A fuse disconnector hangs by fixed hooks on the upper lip of a 35 mm rail. This piece slides behind the lower lip and keeps it there. Datum: y forward from the rail's lips, z up, x from the pole's middle.

- Rail lip: 1 mm thick, lower edge at z 56.1 to 56.7.
- Channel in the case: 20.8 wide, with side grooves out to x ±12.5, y −2.6 to −0.1, z 7 to 52. Its lower end is open, at z 4.
- Low rib near that end: z 4.8 to 6.3, from x −3 to the right, standing back to y −0.8. The tail must slide behind it.
- Fixed rib: z 19.8 to 22.2, from x −1 to the right, standing back to y −1.8. It must stop the slide at both ends of a 3.5 mm travel.
- Coil spring: 4.2 across and 14.5 long when fitted, on x 3, y −1.25, standing on that rib; about 7 N at rest and 17 N released.
- Snaps on when the unit is pushed against the rail; a screwdriver releases it.
- Mounting plate at y −7.5.
- 100,000 a year.

The piece has to slide dry in plastic grooves and take a screwdriver, so I mould it in acetal. A two-plate mould forms it from front and back.

The tongue ends at z 58.8 and its shoulder lies at 56.8, which gives 2 mm behind the lip. Even the narrowest rail, with its edge at 56.7, is still pressed by the shoulder. The back of the tongue is a 40° ramp, so the lip pushes the latch down during fitting. The full travel brings the tip to 55.3, below the widest rail's edge.

Runners reach x ±12.2 in the grooves. A notch over the fixed rib is 3.5 mm longer than the rib, and its ends are the two stops. A trough holds the spring compressed while latch and spring go in together.

The underside is hollow, with 1.5 mm walls, to avoid sink marks. The tail has a 9 mm wide slot for a blade from the front and a pocket in its back.

The model, in build123d:

```python
"""Rail latch."""

from math import radians, tan
from build123d import *

PITCH = 35
SIDE = PITCH / 2
BACK = -5
LAND = 0.1
DRAFT = 0.5
RAIL_Z, RAIL, RAIL_SCATTER = 73.9, 35, 0.3
RECESS = 35.5
RECESS_HIGH = RAIL_Z + RAIL / 2
RECESS_LOW = RECESS_HIGH - RECESS
LIP_SLOT = 1.3
GROOVE_Y = -2.6
SEAT_RIB_X, SEAT_RIB_Y, SEAT_RIB_Z = -1, -1.8, (19.8, 22.2)
END_RIB_Y = -0.8
LATCH_WIDTH, LATCH_LENGTH, LATCH_RAMP = 20.2, 58.8, 3.4
LATCH_WALL, LATCH_PLAY, LATCH_TRAVEL = 1.5, 0.2, 3.5
LATCH_FRONT = -LAND - LATCH_PLAY / 2
LATCH_SHOULDER = RECESS_HIGH - RAIL + RAIL_SCATTER + 0.1  # the spring presses it on the narrowest rail's edge
LATCH_TIP, LEAD_IN = 0.4, 40
RUNNER_X, RUNNER_Z = 12.2, (11, 51)
TOOL_WIDTH, TOOL_Z, TOOL_DEPTH, TOOL_ROUND = 10.6, (3.6, 17), 2.6, 1.2
BLADE_WIDTH, BLADE_Z, BLADE_DEPTH = 9, (1.2, 2.6), 2
PEEP_WIDTH, PEEP_Z = 2.6, (31.2, 35.2)
COIL_X = 3
COIL_D = 4.2
COIL_LENGTH = 14.5


def outline(*points):
    with BuildSketch() as sketch:
        with BuildLine():
            Polyline(*points, close=True)
        make_face()
    return sketch.sketch


def patch(ys, zs):
    return outline((ys[0], zs[0]), (ys[1], zs[0]), (ys[1], zs[1]), (ys[0], zs[1]))


half, tail, tip = LATCH_WIDTH / 2, END_RIB_Y - LATCH_PLAY, -LIP_SLOT - LATCH_TIP
heel = (BACK + 0.1, LATCH_LENGTH - (tip - BACK - 0.1) * tan(radians(LEAD_IN)))
coil_top, trough = SEAT_RIB_Z[1] + COIL_LENGTH, COIL_D / 2 + LATCH_PLAY
notch = patch((SEAT_RIB_X - 1, SIDE), (SEAT_RIB_Z[0], SEAT_RIB_Z[1] + LATCH_TRAVEL))
underside, inward = Plane.XZ.offset(-LATCH_FRONT), (0, -1, 0)
with BuildPart() as latch:
    with BuildSketch(Plane.YZ):  # the tongue reaches behind the rail's lip; its ramp is the lead-in
        add(outline((BACK, 0), (tail, 0), (tail, RUNNER_Z[0]), (LATCH_FRONT, RUNNER_Z[0]), (LATCH_FRONT, LATCH_SHOULDER),
                    (-LIP_SLOT, LATCH_SHOULDER), (-LIP_SLOT, LATCH_LENGTH), (tip, LATCH_LENGTH), heel, (BACK, LATCH_LENGTH - LATCH_RAMP)))
    extrude(amount=half, both=True)
    draft(latch.faces().filter_by(Axis.X) + [latch.faces().sort_by(Axis.Z)[0]], underside, 2 * DRAFT)
    fillet(latch.faces().sort_by(Axis.Y)[0].edges().sort_by(Axis.Z)[0], 0.5)
    with BuildSketch(underside):  # runners
        add(patch((-RUNNER_X, RUNNER_X), RUNNER_Z))
        add(notch, mode=Mode.SUBTRACT)
    extrude(amount=LATCH_FRONT - GROOVE_Y - LATCH_PLAY, dir=inward)
    with BuildSketch(underside):  # hollow underside; the trough holds the spring compressed for fitting
        add(patch((LATCH_WALL - half, half - LATCH_WALL), (LATCH_WALL, RECESS_LOW - LATCH_WALL)))
        add(patch((-TOOL_WIDTH / 2 - 1.2, TOOL_WIDTH / 2 + 1.2), (0, TOOL_Z[1] + LATCH_WALL)), mode=Mode.SUBTRACT)
        add(patch((COIL_X - trough - 1.2, COIL_X + trough + 1.2), (SEAT_RIB_Z[1] - LATCH_WALL, coil_top + LATCH_WALL)), mode=Mode.SUBTRACT)
        add(patch((COIL_X - trough, COIL_X + trough), (SEAT_RIB_Z[1] - LATCH_PLAY, coil_top)))
    extrude(amount=LATCH_FRONT - BACK - LATCH_WALL, dir=inward, taper=2 * DRAFT, mode=Mode.SUBTRACT)
    with BuildSketch(underside):  # notch over the seat rib, whose ends are the stops
        add(notch)
    extrude(amount=LATCH_FRONT - SEAT_RIB_Y + LATCH_PLAY, dir=inward, mode=Mode.SUBTRACT)
    with Locations((0, tail, sum(BLADE_Z) / 2)):  # slot for a screwdriver from the front
        Box(BLADE_WIDTH, 2 * BLADE_DEPTH, BLADE_Z[1] - BLADE_Z[0], mode=Mode.SUBTRACT)
    with BuildPart(mode=Mode.SUBTRACT) as pocket:  # in the back of the tail
        with Locations((0, BACK, sum(TOOL_Z) / 2)):
            Box(TOOL_WIDTH, 2 * TOOL_DEPTH, TOOL_Z[1] - TOOL_Z[0])
        fillet(pocket.edges(), TOOL_ROUND)
    with Locations((COIL_X, BACK, sum(PEEP_Z) / 2)):  # window over the spring
        Box(PEEP_WIDTH, 2 * LATCH_WALL + 1, PEEP_Z[1] - PEEP_Z[0], mode=Mode.SUBTRACT)

result = latch.part
```
